- Foot of the discharge head at the top of a tower; mix falls through it into a funnel.
- Datum: the hose's axis; heights from the tower's top.
- Tower: two cross bars, 50 mm wide, centred at x = -120 and +115. Each has passages for M8 bolts at y = -105, 0 and 105.
- Head: 3 mm upright walls with outer faces at x = -87 and +95, y = ±124.
- Funnel: mouth 180 x 200 mm with corners of 36 mm radius, starting 50 mm below.
- The auger's tube, 168 mm across, slopes over the rear bar, 56 mm above it at y = 0. Bolts 80 mm long go in from above.
- Load: 100 kg, tripled on rough roads.
- Sticky asphalt; rain. One needed a year.

Mix must fall past the bars and into the funnel without landing on an edge. The opening is therefore 165 x 190 mm, smaller than the funnel's mouth along all four sides, and it stays at least 7 mm inside the bars. Its corners have a radius of 25 mm, which keeps them 4 mm inside the mouth. With a radius of 10 mm they would stand 2 mm out over the funnel's rounder ones, and mix could land on that edge.

The plate is 285 x 300 mm, so it covers both bars to their outer edges. The front wall stands about 10 mm off its bar. Half of 3 kN at that lever is some 14 N m, which a 5 mm plate carries with about 14 MPa. It is also thick enough to weld 3 mm walls to.

Five 9 mm holes take M8 bolts, three in front and two at the rear. The rear middle one is left out, because an 80 mm bolt can't enter under the auger's tube. Mild steel, laser-cut in one pass and painted with the welded head.

CAD program (CadQuery, mm):

```python
"""Head base."""

import cadquery as cq

CLEAR = {3: 3.4, 4: 4.5, 5: 5.5, 6: 6.6, 8: 9, 10: 11, 12: 13}  # clearance holes; a hole at a thread's own size is tapped
SQ = 50
TOP_XS = (720, 955)
HEAD_BOLT_YS = (-105, 0, 105)
HEAD_BASE_T = 5
HOSE_X = 840
HEAD_BASE_Y = 150
HEAD_HOLE = (165, 190)

HEAD_MID = sum(TOP_XS) / 2
HEAD_BOLTS = [(TOP_XS[0], y) for y in HEAD_BOLT_YS] + [(TOP_XS[1], y) for y in HEAD_BOLT_YS[::2]]


def make_head_base():
    base = (
        cq.Workplane("XY")
        .box(TOP_XS[1] - TOP_XS[0] + SQ, 2 * HEAD_BASE_Y, HEAD_BASE_T, centered=(True, True, False))
        .edges("|Z")
        .fillet(8)
        .translate((HEAD_MID - HOSE_X, 0, 0))
    )
    opening = (
        cq.Workplane("XY")
        .rect(*HEAD_HOLE)
        .extrude(HEAD_BASE_T)
        .edges("|Z")
        .fillet(25)  # so round that its corners stay inside the funnel's mouth
    )
    return (
        base.cut(opening)
        .faces(">Z")
        .workplane(origin=(0, 0, 0))
        .pushPoints([(x - HOSE_X, y) for x, y in HEAD_BOLTS])
        .hole(CLEAR[8])
    )


result = make_head_base()
```
